We need a link for the folding stay of a drone's spray boom. It connects two parallel pins 260 mm apart, each a shoulder screw with a 5 mm shoulder, 6 mm long. Each shoulder also carries a 15 mm nylon washer 1.2 mm thick, a 1 mm steel washer and a wave washer that needs a gap of 0.8 mm. The link turns on both pins whenever the boom is folded. With the boom spread it is in tension, 25 N at most, and one edge rests against a screw head 22 mm from the upper pin, where the link must be 10 mm wide. Dirt and chemicals get into the joints. Quantity: 200 a year, for 100 machines.

The pins settle the thickness: 6 - 1.2 - 1 - 0.8 = 3 mm. A flat strip of 3 mm sheet is then enough, since 25 N is little for a section of 10 x 3 mm. I laser-cut it from 7075, so that knocks don't leave it bent.

Both holes are drilled and reamed to 5.1 mm in one jig, which fixes the 260 mm between them and gives the shoulders a free running fit. The eyes are 15 mm across, the size of the nylon washers, so each washer bears over its full face. They run into the strip with 8 mm radii. The holes turn on steel, and one edge meets a steel screw head in a gritty place, so the whole link is hard anodised against wear.

The model, in FreeCAD:

```python
"""Lower stay."""

import math

import FreeCAD as App
import Part
from FreeCAD import Vector

PIVOT_D = 5.1
LOWER_STAY_L = 260
STAY_W = 10
STAY_T = 3
STAY_EYE = 15
FILLET_R = 8


def link_outline(length, eye):
    r = eye / 2
    w = STAY_W / 2

    # centre of the fillet between the eye and the straight side
    cy = w + FILLET_R
    cx = math.sqrt((r + FILLET_R) ** 2 - cy ** 2)
    half_angle = math.atan2(cx, cy) / 2
    mx = cx - FILLET_R * math.sin(half_angle)
    my = cy - FILLET_R * math.cos(half_angle)

    # where the fillet meets the eye
    ex = cx * r / (r + FILLET_R)
    ey = cy * r / (r + FILLET_R)

    # one side and one eye, then the same turned half round
    half = [
        Part.LineSegment(Vector(length - cx, w, 0), Vector(cx, w, 0)).toShape(),
        Part.Arc(Vector(cx, w, 0), Vector(mx, my, 0), Vector(ex, ey, 0)).toShape(),
        Part.Arc(Vector(ex, ey, 0), Vector(-r, 0, 0), Vector(ex, -ey, 0)).toShape(),
        Part.Arc(Vector(ex, -ey, 0), Vector(mx, -my, 0), Vector(cx, -w, 0)).toShape(),
    ]
    other = [e.rotated(Vector(length / 2, 0, 0), Vector(0, 0, 1), 180) for e in half]
    return Part.Face(Part.Wire(half + other))


link = link_outline(LOWER_STAY_L, STAY_EYE).extrude(Vector(0, 0, STAY_T))
for x in (0, LOWER_STAY_L):
    link = link.cut(Part.makeCylinder(PIVOT_D / 2, STAY_T + 2, Vector(x, 0, -1)))

result = link
Part.show(result)
```
